We need 600 driven hubs a year for a light delivery vehicle. The hub joins a half shaft to a wheel and a brake disc. Distances run outboard from the wheel's middle plane. The shaft tapers 1:10 and is 30 mm across at −14; at 30 its M16 end begins, for a flange nut. It carries a key 8 mm wide and 36 mm long whose top stands 17 mm from the axis. The disc, with a 66.4 mm bore, lies against the hub at 3, and the wheel, with a 66.2 mm bore, at 13. Both have four holes on a 100 mm circle for M12 studs. A calliper leaves 148 mm of room across. The parking brake can put 231 N·m through the joint, in rain and salt.

The taper centres the hub without play, and a puller frees it at a repair. The hub reaches from −14 to 32, 2 mm past the end of the shaft's taper, so the nut always draws it tight.

If the key alone held the parking brake, 231 N·m at 15.4 mm would give 15 kN on about 3.15 × 28 mm of the hub's keyway, or 170 MPa. C45 stands that; the taper's grip comes on top. The keyway runs right through, so it can be broached in one pass.

A 66 mm barrel centres disc and wheel. The flange between them is 10 mm thick and 124 mm across, which leaves 6 mm of metal outside the tapped M12 holes and clears the calliper. Turning gives the barrel, flange and bore. Zinc keeps rust off, with the bore masked to save the fit.

The model, in CadQuery:

```python
"""Rear hub."""

import cadquery as cq

HUB_Z, HUB_D, FLANGE_Z, FLANGE_D, STUD_PCD = (-14, 32), 66, (3, 13), 124, 100  # four M12 studs on a circle of 100
HUB_TAPER_D, HUB_TAPER = 30, 1 / 10  # the driven hubs are drawn onto a taper
KEY, KEY_FLOOR = (8, 7, 36), 10  # DIN 6885 A


def on_taper(z):
    return (HUB_TAPER_D - HUB_TAPER * (z - HUB_Z[0])) / 2, z


HUB_OUTSIDE = [(HUB_D / 2 - 1, HUB_Z[0]), (HUB_D / 2, HUB_Z[0] + 1), (HUB_D / 2, FLANGE_Z[0]), (FLANGE_D / 2, FLANGE_Z[0]),
               (FLANGE_D / 2, FLANGE_Z[1]), (HUB_D / 2, FLANGE_Z[1]), (HUB_D / 2, HUB_Z[1] - 1), (HUB_D / 2 - 1, HUB_Z[1])]
REAR_HUB_SECTION = HUB_OUTSIDE + [(on_taper(HUB_Z[1])[0] + 0.6, HUB_Z[1]), on_taper(HUB_Z[1] - 0.6), on_taper(HUB_Z[0] + 0.6), (HUB_TAPER_D / 2 + 0.6, HUB_Z[0])]
KEYWAY_TO = KEY_FLOOR + KEY[1] + 0.3

studs = cq.Workplane("XY").polarArray(STUD_PCD / 2, 45, 360, 4).circle(6).extrude(30, both=True)
keyway = cq.Workplane("XY").box(KEYWAY_TO, KEY[0], 100, centered=(False, True, True))

hub = (
    cq.Workplane("XZ")
    .polyline(REAR_HUB_SECTION)
    .close()
    .revolve(360, (0, 0, 0), (0, 1, 0))
    .cut(studs)
    .cut(keyway)
)

result = hub
```
